We need the rear cheek of the fork that hangs a humanoid robot's leg from its hip. The leg's roll servo, 54 mm square, swings in this fork. Take the roll axis and the servo's rear face as datums.

- A 17 × 30 × 7 mm ball bearing sits on a stub behind the servo, from 3.5 to 10.5 mm behind its face. Its inner ring slides on the stub, so your part must hold the outer ring.
- The fork's bridge ends in a flat face 4 mm behind the servo's face. It is 54 mm wide and runs from 80 to 100 mm above the axis. Its M3 threads lie at 94 mm height, 7 and 21 mm to each side, and at 85 mm height, 21 mm to each side.

The bearing pulls with up to 770 N along the cheek and 380 N across it. Indoor use; four a year. Every gram here rides on the robot.

The cheek only ties a bearing to a bridge, so it can be a flat tongue: 54 mm wide like its neighbours, 8 mm thick, round about the axis and ending at 100 mm. I mill it from 6061-T6, because the bearing seat needs a close fit and four a year justify no tooling.

The seat is 29.988 mm, a light press for the outer ring, and 6.5 mm deep. A 26 mm window behind it leaves a lip 1.5 mm thick that stops the ring. Six clearance holes match the bridge.

Stress is low, so weight can go. Four pockets, 21 × 20 mm and 4 mm deep, leave a cross of 4 mm ribs on the inner face, with corners of 6.5 mm radius for the cutter. Even counting only the 4 mm floor, 380 N at 75 mm gives 28,500/1,944 = 15 MPa. The pockets save about 17 g. The outer edge has a 1.5 mm chamfer.

The model, in build123d:

```python
"""Hip idler plate. Four pockets in its inner face leave a cross of ribs."""

import math
from collections import namedtuple
from build123d import *

CLEAR = {3: 3.4, 4: 4.5, 5: 5.5, 6: 6.6}
SINK = 2.24  # ISO 10642 head, in diameters
Servo = namedtuple("Servo", "side length nose horn proud circle screws pilot row columns corner")
LARGE = Servo(side=54, length=126, nose=34, horn=42, proud=3, circle=34, screws=8, pilot=22, row=18, columns=(40, 58, 76, 94, 112), corner=22)
SMALL = Servo(side=42, length=84, nose=26, horn=30, proud=6, circle=22, screws=4, pilot=14, row=12, columns=(32, 45, 58, 71), corner=17)
HALF = LARGE.side / 2
PLATE, BEVEL, LEAD_IN = 8, 1.5, 0.5
LUG_SCREWS = [(6, -21), (6, -7), (6, 7), (6, 21), (15, -21), (15, 21)]  # in from the bridge's outer face, across
HIP_REACH = 100
DOWEL_SLIP = 4.02
DOWEL_ANGLE = 67.5
LUG_DOWELS = [(15, -11), (15, 11)]
Idler = namedtuple("Idler", "name od width sunk window flange servo")  # ball bearing, its seat's depth and window, and the hub's flange
IDLER = Idler("Idler", od=30, width=7, sunk=6.5, window=26, flange=60, servo=LARGE)  # 6903 with C3 clearance
NECK_IDLER = Idler("Neck idler", od=26, width=5, sunk=5, window=23, flange=44, servo=SMALL)  # 6803 with C3 clearance
SEAT_TIGHT = 0.012
COVER_CIRCLE = 38
HIP_POCKETS, HIP_POCKET, HIP_POCKET_DEPTH = [(x, y) for x in (40, 65) for y in (-12, 12)], (21, 20, 6.5), 4
O = Vector(0, 0, 0)
X = Vector(1, 0, 0)
Z = Vector(0, 0, 1)
DOWN = (Align.CENTER, Align.CENTER, Align.MAX)


def polar(r, degrees):
    return r * math.cos(math.radians(degrees)), r * math.sin(math.radians(degrees))


def horn_circle(servo=LARGE, z=0):
    return [(*polar(servo.circle / 2, 360 * k / servo.screws), z) for k in range(servo.screws)]


def horn_dowels(z=0):
    return [(*polar(LARGE.circle / 2, k * DOWEL_ANGLE), z) for k in (-1, 1)]


def cover_circle(z=0):
    return horn_circle(LARGE._replace(circle=COVER_CIRCLE), z)


def tongue(r, *corners):
    """Round about the origin, with tangents to the first and the last corner."""
    first, last = (polar(r, math.degrees(math.atan2(y, x) + k * math.acos(r / math.hypot(x, y)))) for (x, y), k in ((corners[0], -1), (corners[-1], 1)))
    with BuildSketch() as shape:
        with BuildLine():
            Polyline(first, *corners, last)
            TangentArc(last, first, tangent=Vector(last) - Vector(corners[-1]))
        make_face()
    return shape.sketch


def along_z(sketch, z0, z1, mode=Mode.ADD):
    extrude(Plane.XY.offset(z0) * sketch, z1 - z0, dir=Z, mode=mode)


def on_face(spots, out):
    return Locations(*[Plane(origin=spot, z_dir=out) for spot in spots])


def bore(spots, out, d, depth):
    """Holes into the face that looks toward out."""
    with on_face(spots, out):
        Cylinder(d / 2, depth, align=DOWN, mode=Mode.SUBTRACT)


def flare(spots, out, d, wide):
    """A 90 degree countersink or lead-in."""
    with on_face(spots, out):
        Cone(d / 2, wide / 2, (wide - d) / 2, align=DOWN, mode=Mode.SUBTRACT)


def countersunk(spots, out, m, depth):
    bore(spots, out, CLEAR[m], depth)
    flare(spots, out, CLEAR[m], SINK * m + 0.1)


def seat(spots, out, d, depth):
    bore(spots, out, d, depth)
    flare(spots, out, d, d + 2 * LEAD_IN)


def horn_holes(spot, out, across, depth, servo=LARGE, sunk=False, pinned=False):
    """A horn's screw circle, the H7 hole for its pilot, and the holes for its dowels."""
    face = Plane(origin=spot, x_dir=across, z_dir=out)
    spots = [face.from_local_coords(p) for p in horn_circle(servo)]
    if pinned:
        bore([face.from_local_coords(p) for p in horn_dowels()], out, DOWEL_SLIP, depth)
    countersunk(spots, out, 3, depth) if sunk else bore(spots, out, CLEAR[3], depth)
    bore([spot], out, servo.pilot, depth)
    flare([Vector(spot) - out * depth], -out, servo.pilot, servo.pilot + 2 * LEAD_IN)


def idler_seat(idler):
    bore([O], -Z, idler.window, PLATE)
    seat([O], -Z, idler.od - SEAT_TIGHT, idler.sunk)


def fork_plate(shape, holes, m, idler, servo=LARGE, t=PLATE, dowels=(), covered=False):
    """One cheek of a fork: the axis is z, its inner face z = 0, its bridge toward +x."""
    with BuildPart() as plate:
        along_z(shape, 0, t)
        chamfer(plate.edges().group_by(Axis.Z)[-1], BEVEL)
        bore([(x, y, t) for x, y in holes], Z, CLEAR[m], t)
        if idler:
            idler_seat(IDLER if servo is LARGE else NECK_IDLER)
            if covered:
                bore(cover_circle(t), Z, 3, t)
        else:
            horn_holes((0, 0, t), Z, X, t, servo, pinned=bool(dowels))
            if dowels:
                bore([(x, y, t) for x, y in dowels], Z, DOWEL_SLIP, t)
    return plate.part


def lug_holes(reach, offset=0, screws=LUG_SCREWS):
    return [(reach - back, offset + y) for back, y in screws]


def straight_plate(reach, idler, t=PLATE, covered=False):
    return fork_plate(tongue(HALF, (reach, -HALF), (reach, HALF)), lug_holes(reach), 3, idler, t=t, dowels=lug_holes(reach, screws=LUG_DOWELS), covered=covered)


with BuildPart() as plate:
    add(straight_plate(HIP_REACH, idler=True))
    with BuildSketch():
        with Locations(*HIP_POCKETS):
            RectangleRounded(*HIP_POCKET)
    extrude(amount=HIP_POCKET_DEPTH, mode=Mode.SUBTRACT)

result = plate.part
```
